Three of these stand round the hub of a grappling hook, and neighbouring ones form the forks in which its claws swing. Take the hub's axis and the height of the claw pivots as datum. The hub offers a seat of 9 mm radius, from 15 mm below the pivots to 8 mm above, where a lip reaching out to 11 mm radius closes it; the seat's sides will be milled to suit. The claws lie in planes 120 degrees apart, and each needs a gap of 5.4 mm, centred on its plane. Their pivots, 7.9 mm in diameter, cross those planes 20 mm from the axis. A caught claw lifts each side of its fork with 3.45 kN. A cap comes down to 11 mm above the pivots and mustn't touch. The hook works in salt water, and 60,000 pieces are needed a year.

At 60,000 a year a progressive die pays, so this is one strip of 3 mm 304 sheet: a saddle on the hub with an ear bent out at each side. 304 welds well, but salt water pits it, first in the crevices at hub and rivets. Before the piece is made, the sheet must change to 316, which welds as well, yields at the same 205 MPa and lasts far better there if the hook is rinsed after use. Each bend turns 44 degrees at an inside radius of 3 mm, one sheet thickness, and a 3 mm flat between bend and saddle gives the die room.

The saddle is 23 mm high and fills the seat up to the lip, which takes the lift. That leaves 3 mm under the cap. The ears reach 31 mm from the axis, and their lower edges slope up 5 mm toward the ends, where the corners are rounded to 1.5 mm.

The 8 mm holes are pierced small and drilled through each fork after welding, which keeps them in line. Above a hole, two shear planes 4.9 mm long carry 3,450 / (2 × 4.9 × 3) = 117 MPa. That is close to the sheet's 120, so this is the piece's limit.

The model, in CadQuery:

```python
"""Bracket. A saddle with two ears, about the hub's axis. The pivots are at z = 0."""

from math import cos, radians, sin
import cadquery as cq

CLAWS = 3
HUB_D = 18
SHEET, BEND_R, EAR_ANGLE = 3, 3, 44
BRACKET_H, EAR_H, EAR_REACH, EAR_CORNER = 23, 18, 31, 1.5
PIVOT_R, PIVOT_DROP = 20, 8  # from the axis, and from the bracket's top edge
SIDE_PLAY = 0.4  # of a claw in its fork
EAR_HOLE = 8  # drilled through each fork after welding
CLAW_T = 5
SPACING = 360 / CLAWS
FORK = CLAW_T + SIDE_PLAY
EAR_FACE = FORK / 2 + SHEET
SADDLE_ANGLE = 2 * EAR_ANGLE + SPACING - 180
FLUTE_R = BEND_R + SHEET
BEND_OUT = HUB_D / 2 + FLUTE_R
LAND = (BEND_OUT * cos(radians(EAR_ANGLE)) - EAR_FACE - BEND_R) / sin(radians(EAR_ANGLE))
EAR_ROOT = BEND_OUT * sin(radians(EAR_ANGLE)) + LAND * cos(radians(EAR_ANGLE))


def saddle(radius, angle):
    """A point about the hub's axis, at an angle from the saddle's middle."""
    a = radians(SPACING / 2 - angle)
    return radius * cos(a), radius * sin(a)


def bend(radius, angle):
    """A point about the bend's axis, at an angle from the ear."""
    a = radians(angle)
    return EAR_ROOT - radius * sin(a), EAR_FACE + BEND_R - radius * cos(a)


bottom = PIVOT_DROP - BRACKET_H
hub_r = HUB_D / 2

half = (
    cq.Workplane("XY", origin=(0, 0, bottom))
    .moveTo(EAR_REACH, FORK / 2)
    .lineTo(EAR_ROOT, FORK / 2)
    .threePointArc(bend(FLUTE_R, EAR_ANGLE / 2), bend(FLUTE_R, EAR_ANGLE))
    .lineTo(*saddle(hub_r, SADDLE_ANGLE / 2))
    .threePointArc(saddle(hub_r, SADDLE_ANGLE / 4), saddle(hub_r, 0))
    .lineTo(*saddle(hub_r + SHEET, 0))
    .threePointArc(saddle(hub_r + SHEET, SADDLE_ANGLE / 4), saddle(hub_r + SHEET, SADDLE_ANGLE / 2))
    .lineTo(*bend(BEND_R, EAR_ANGLE))
    .threePointArc(bend(BEND_R, EAR_ANGLE / 2), bend(BEND_R, 0))
    .lineTo(EAR_REACH, EAR_FACE)
    .close()
    .extrude(BRACKET_H)
)
slope = (
    cq.Workplane("XZ")
    .polyline([(EAR_ROOT, bottom), (EAR_REACH, bottom), (EAR_REACH, PIVOT_DROP - EAR_H)])
    .close()
    .extrude(-EAR_FACE)
)
pivot_hole = cq.Workplane("XZ").center(PIVOT_R, 0).circle(EAR_HOLE / 2).extrude(-EAR_FACE)
half = half.cut(slope).cut(pivot_hole).edges("|Y").edges(">X").fillet(EAR_CORNER)

middle = radians(SPACING / 2)
result = half.mirror(cq.Vector(sin(middle), -cos(middle), 0), (0, 0, 0), union=True)
```
